The hoses of a plasma torch are held on the side of a robot's upper arm. A plate carries their clamps and, between them, a coupling box.

Positions in mm from the shoulder axis: x along the arm, y across it.

- The arm has four pads, 64 x 16, at x 130 and 320, y ±37. Each has an M6 thread in its middle and another 21 mm nearer the box's middle. A round 6 mm pin stands at (109, 37) and a 6 mm diamond pin, which locates only across the arm, at (341, 37).
- The box covers x 102 to 348, y ±50, and shares those threads.
- Two hose clamps, each with two M6 screws 52 mm apart: one at (−6, −22) with its hose at 50° to x, the other at (424, −38) at −74°. The hoses are 28 and 30 mm thick. Their middles lie 29 mm above the plate's face, and both cross its long edge on the −y side.
- Each hose may pull with 100 N.
- Behind the plate there is 7 mm of room.
- Light, and proof against coolant drips; 300 a year.

Both clamps stand well beyond the pads, so this is a plate with two overhangs. It reaches from x −35 to 460 and from y −72 to 58. 5052-H32 sheet, 4 mm thick, is light, bends without cracking and is anodised against coolant.

A pull away from the arm lifts the plate off the pad's end, so the inner clamp's lever runs from the screws at x 130: 136 mm. A flat strip would carry that at 100 × 136 / 347 = 39 MPa, but it would nod by 1.7 mm. One long edge is therefore bent up to 20 mm, with an inside radius of 5. That makes the section about eleven times as stiff for one extra bend.

Over the plate's whole length, this edge would be in the hoses' way. It stands 16 mm above the plate's face, and the outer hose's underside would cross it at 29 − 15 = 14 mm, so the hose would chafe on it, 2 mm deep; the inner hose would clear its end by only 1 mm. The bent edge therefore runs only from x 0 to 400, and beyond both ends the sheet is cut back to y −63, where the bend begins. Both hoses pass at least 16 mm beside it, and the overhangs keep their stiffness almost up to the clamps.

Eight 6.6 mm holes match the pads' threads. Two reamed holes of 6.02 mm fit the pins, so the pins set the position and the screws only clamp.

The clamp screws need more thread than 4 mm of aluminium gives. Four self-clinching M6 nuts are pressed in from behind, where they stand out only 4 mm.

The model, in build123d:

```python
"""Hose plate."""

import math
from collections import namedtuple
from build123d import *

X = Vector(1, 0, 0)
Z = Vector(0, 0, 1)
ADD = Mode.ADD
CUT = Mode.SUBTRACT
RING_FIT = 0.02
PITCH = {3: 0.5, 4: 0.7, 5: 0.8, 6: 1, 8: 1.25, 10: 1.5, 12: 1.75, 16: 2}
TAP_DRILL = {3: 2.5, 4: 3.3, 5: 4.2, 6: 5, 8: 6.8, 10: 8.5, 12: 10.2}
CLEARANCE = {3: 3.4, 4: 4.5, 5: 5.5, 6: 6.6, 8: 9, 10: 11, 12: 13.5, 16: 18}
CLINCH = {4: (5.4, 7.9, 2), 5: (6.4, 8.7, 2), 6: (8.7, 11, 4)}  # self-clinching nuts: hole, body and height
DRILL_POINT = 140
HOSE_PADS = (130, 320)
HOSE_PAD_Y = 37
HOSE_PAD_TOP = 107
HOSE_PAD_PITCH = 21
HOSE_PLATE, HOSE_PLATE_WIDTH, HOSE_PLATE_THICK, HOSE_PLATE_LIP, HOSE_PLATE_BEND = (-35, 460), (-72, 58), 4, 20, 5
HOSE_PLATE_LIP_ENDS = (0, 400)  # the hoses cross the plate's long edge beyond these
HOSE_BOX_AT = 225
HOSE_CLAMPS = ((-6, -22, 50), (424, -38, -74))
HOSE_CLAMP_SCREWS = 52
Holes = namedtuple("Holes", "spots out size depth kind sink fine", defaults=[None, None])


def polar(radius, angle):
    return radius * math.cos(math.radians(angle)), radius * math.sin(math.radians(angle))


def circle_of(frame, pcd, count, z=0, start=0):
    return [frame.from_local_coords((*polar(pcd / 2, start + 360 * k / count), z)) for k in range(count)]


def facing(at, out):
    return Plane(origin=at, z_dir=out)


def turned(profile, frame=Plane.XY, mode=ADD):
    """Revolves (radius, height) corners about the frame's z; a third number rounds that corner."""
    with BuildSketch(Plane(frame.origin, frame.x_dir, -frame.y_dir)) as half:
        with BuildLine():
            Polyline([p[:2] for p in profile], close=True)
        make_face()
        for p in profile:
            if len(p) > 2:
                fillet(half.vertices().sort_by_distance(p[:2])[0], p[2])
    revolve(half.sketch, Axis(frame.origin, frame.z_dir), mode=mode)


def pitch_of(holes):
    return holes.fine or PITCH.get(holes.size, 0)


def drill_depth(holes):
    """How deep the drill's full diameter goes."""
    return holes.depth + {"tap": 3 * pitch_of(holes), "ream": 1}.get(holes.kind, 0)


def drill_size(holes):
    if holes.kind.startswith("tap"):
        return holes.size - holes.fine if holes.fine else TAP_DRILL[holes.size]
    return CLEARANCE[holes.size] if holes.kind == "clear" else round(holes.size - 0.2 * holes.kind.startswith("ream"), 1)


def drill(*groups):
    for holes in groups:
        core, deep = drill_size(holes) / 2, drill_depth(holes)
        radius = core if holes.kind == "clear" else holes.size / 2
        profile = [(0, 0), (radius, 0), (radius, -holes.depth)]
        if holes.sink:
            profile[1:2] = [(holes.sink[0] / 2, 0), (holes.sink[0] / 2, -holes.sink[1]), (radius, -holes.sink[1])]
        if deep > holes.depth:
            profile += [(core, -holes.depth), (core, -deep), (0, -deep - core / math.tan(math.radians(DRILL_POINT / 2)))]
        else:
            profile.append((0, -deep))
        with BuildPart(mode=Mode.PRIVATE) as hole:
            turned(profile)
        with Locations(*[facing(spot, holes.out) for spot in holes.spots]):
            add(hole.part, mode=CUT)


def clinched(holes):
    """The plain holes that take a group's self-clinching nuts."""
    return holes._replace(size=CLINCH[holes.size][0])


def folded(path, thickness, frame, width, inside=None):
    """A strip bent along its middle line; the inside radius is one thickness unless it is given."""
    with BuildSketch(frame) as edge:
        with BuildLine():
            FilletPolyline(path, radius=(inside or thickness) + thickness / 2)
        trace(line_width=thickness)
    extrude(edge.sketch, width / 2, both=True)


ARM_HOSE_TAPS = Holes([Vector(x, side * HOSE_PAD_Y, HOSE_PAD_TOP) for x in HOSE_PADS for side in (-1, 1)], Z, 6, 16, "tap")
ARM_COUPLING_TAPS = ARM_HOSE_TAPS._replace(spots=[spot + X * math.copysign(HOSE_PAD_PITCH, HOSE_BOX_AT - spot.X) for spot in ARM_HOSE_TAPS.spots])
ARM_HOSE_DOWELS = Holes([spot - X * math.copysign(HOSE_PAD_PITCH, HOSE_BOX_AT - spot.X) for spot in ARM_HOSE_TAPS.spots[1::2]], Z, 6, 12.5, "ream")
HOSE_PLATE_HOLES = Holes([Vector(spot.X, spot.Y, HOSE_PLATE_THICK) for spot in ARM_HOSE_TAPS.spots + ARM_COUPLING_TAPS.spots], Z, 6, HOSE_PLATE_THICK, "clear")
HOSE_PLATE_DOWELS = Holes([Vector(spot.X, spot.Y, HOSE_PLATE_THICK) for spot in ARM_HOSE_DOWELS.spots], Z, ARM_HOSE_DOWELS.size + RING_FIT, HOSE_PLATE_THICK, "ream through")
HOSE_CLAMP_FRAMES = [Plane((x, y, HOSE_PLATE_THICK), X.rotate(Axis.Z, angle), Z) for x, y, angle in HOSE_CLAMPS]
HOSE_PLATE_NUTS = Holes([spot for frame in HOSE_CLAMP_FRAMES for spot in circle_of(frame, HOSE_CLAMP_SCREWS, 2, 0, 90)], Z, 6, HOSE_PLATE_THICK, "clinch")

low, high = HOSE_PLATE_WIDTH
middle = HOSE_PLATE_THICK / 2
with BuildPart() as plate:
    folded([(high, middle), (low + middle, middle), (low + middle, HOSE_PLATE_LIP)], HOSE_PLATE_THICK, Plane.YZ.offset(sum(HOSE_PLATE) / 2), HOSE_PLATE[1] - HOSE_PLATE[0], HOSE_PLATE_BEND)
    for plate_end, lip_end in zip(HOSE_PLATE, HOSE_PLATE_LIP_ENDS):  # the sheet is cut back to where the bend begins
        with Locations((plate_end, low, 0)):
            Box(2 * abs(lip_end - plate_end), 2 * (HOSE_PLATE_BEND + HOSE_PLATE_THICK), 3 * HOSE_PLATE_LIP, mode=CUT)
    drill(HOSE_PLATE_HOLES, HOSE_PLATE_DOWELS, clinched(HOSE_PLATE_NUTS))

result = plate.part
```
